The control cabinet of our bench taping machine stands partly on the base and partly behind it. Please design the support for the overhanging part. There are two per machine, 300 a year.

Take the base's rear face as datum, with its top edge as zero height. That face is the web of a folded channel in 2.5 mm mild steel, 70 mm high, and its flat part starts 5 mm below the top. The frame is welded and then powder-coated. The underside of the cabinet lies at zero height and reaches 132 mm behind the datum. One M5 x 12 screw per support comes down through the 3 mm floor, 95 mm behind the datum.

The cabinet weighs 11 kg. While it is being set down, one support may carry all of it at the screw. Nothing may show behind the cabinet.

This is a short cantilever: 110 N at 95 mm. The frame is mild steel and gets welded anyway, so I saw a piece of S235 flat bar, tap it and weld it to the web before the powder coat. A folded bracket would need a blank and bends to do the same.

The bar is 15 x 20 mm and stands on edge. The bar itself sees 110 x 95 / 1,000 = 10 MPa. Only fillets hold it to the web. The two at its sides, 15 mm high with a throat of 1.75 mm, have a section modulus of 2 x 1.75 x 15² / 6 = 131 mm³ and see 110 x 95 / 131 = 80 MPa, a third of the steel's yield of 235 MPa. The bar's top is level with the base, so the upper 5 mm faces the channel's bend and the other 15 mm sits on flat web, where the weld holds.

A length of 120 mm leaves 25 mm beyond the screw and ends 12 mm short of the cabinet's back. The M5 thread is blind and 12 mm deep. The screw uses 9 mm of it, and the underside stays closed. The hole is plugged while the powder goes on, as powder in the thread would jam the screw.

The part in CadQuery (millimetres):

```python
"""Outrigger."""

import math
import cadquery as cq

PIPE = 9.73
PITCH = {3: 0.5, 4: 0.7, 5: 0.8, 6: 1, 8: 1.25, 12: 1.75, PIPE: 0.907}
TAP_DRILL = {3: 2.5, 4: 3.3, 5: 4.2, 6: 5, 8: 6.8, 12: 10.2, PIPE: 8.8}
DRILL_POINT = 118
RUN_OUT = 3  # pitches of core hole under a blind thread
BASE_W = 300
BASE_FRONT = -140
BASE_BACK = BASE_FRONT + BASE_W
OUTRIGGER_W, OUTRIGGER_H, OUTRIGGER_L, OUTRIGGER_TAP = 15, 20, 120, 12  # flat bar on edge
CAB_Y = 92
CAB_SCREW_Y = (23, 163)


def drill_point(d):
    return d / 2 / math.tan(math.radians(DRILL_POINT / 2))


def tapped(m, point, depth):
    """Blind threads, with the core hole running on under them."""
    core = TAP_DRILL[m]
    core_depth = depth + RUN_OUT * PITCH[m]
    return (
        cq.Workplane("XZ", origin=point)
        .polyline([
            (0, 0),
            (m / 2, 0),
            (m / 2, -depth),
            (core / 2, -depth),
            (core / 2, -core_depth),
            (0, -core_depth - drill_point(core)),
        ])
        .close()
        .revolve(360, (0, 0), (0, 1))
    )


outrigger = (
    cq.Workplane("XY")
    .box(OUTRIGGER_W, OUTRIGGER_L, OUTRIGGER_H, centered=(True, False, False))
    .translate((0, 0, -OUTRIGGER_H))
    .cut(tapped(5, (0, CAB_Y + CAB_SCREW_Y[1] - BASE_BACK, 0), OUTRIGGER_TAP))
)

result = outrigger
```
